A small rail cart in a wet blasting cabinet runs on two fixed axles, with a free-turning wheel at each end. 100 axles a year.

Positions count from the axle's middle, the same to both sides.
- Cart: the axle is welded along the underside of a stainless tube that ends at 245.
- Wheel centre at 275. Each wheel has two bearings of 15 bore, which together reach from 262 to 288.
- A lip seal for a 20 mm shaft runs between 254 and 261, and is pushed on from outside.
- A DIN 471 circlip for a 15 mm shaft keeps the wheel on. A closed cap leaves room up to 294.5.
- Load: up to 900 N on one wheel, at rolling pace.
- Slurry drips on everything outside the seals.

The seal wants a 20 mm track, so I start from 20 mm bar and turn only the ends. Stainless 304 survives the slurry and welds to the cart's tube.

At 262 mm the bar steps down to 15 mm for the bearings, and the shoulder locates the inner one. A slight taper on the shoulder's edge leads the seal's lip on. The circlip's groove, 14.3 mm across and 1.3 wide, begins at 288, right behind the outer bearing. The axle ends at 292, which leaves 2.5 mm to the cap.

Two sections count. At the step, 900 N x 13 mm on a 15 mm section gives 35 MPa. At the tube's end, 900 N x 30 mm on 20 mm gives 34 MPa. Both are far below the roughly 200 MPa at which 304 yields, and they are well matched, so thicker bar would gain nothing at the step.

The part in build123d (millimetres):

```python
"""Axle."""

from collections import namedtuple
from build123d import *

TRACK = 275
WHEEL_W = 26
AXLE_D, AXLE_END, CLIP_GROOVE = 20, TRACK + WHEEL_W / 2 + 4, 1.3
WHEEL_BEARING = (15, 32, 9)
SEAL_GAP = 1
Circlip = namedtuple("Circlip", "thickness back lug lug_width hole groove gap")
AXLE_CIRCLIP = Circlip(1, 2.2, 3.6, 3.4, 1.7, 14.3, 3.3)


def outline(*points):
    """A closed outline through the points; a third number rounds that corner."""
    face = Face(Wire.make_polygon([(*p[:2], 0) for p in points]))
    face = face if face.normal_at().Z > 0 else Face(Wire.make_polygon([(*p[:2], 0) for p in points[::-1]]))
    for x, y, radius in [p for p in points if len(p) == 3]:
        face = face.fillet_2d(radius, face.vertices().sort_by_distance((x, y, 0))[:1])
    return Sketch([face])


def half_section(*points):
    """An outline of (radius, height), to be turned about z."""
    return Plane.XZ * outline(*points)


seat, groove = WHEEL_BEARING[0] / 2, AXLE_CIRCLIP.groove / 2
inner, outer = TRACK - WHEEL_W / 2, TRACK + WHEEL_W / 2
end = [(AXLE_D / 2, inner - SEAL_GAP), (AXLE_D / 2 - 0.6, inner), (seat, inner), (seat, outer), (groove, outer), (groove, outer + CLIP_GROOVE), (seat, outer + CLIP_GROOVE),
       (seat, AXLE_END - 0.5), (seat - 0.5, AXLE_END), (0, AXLE_END)]
with BuildPart() as part:
    revolve(half_section(*[(r, -z) for r, z in end[::-1]], *end), Axis.Z)

result = part.part
```
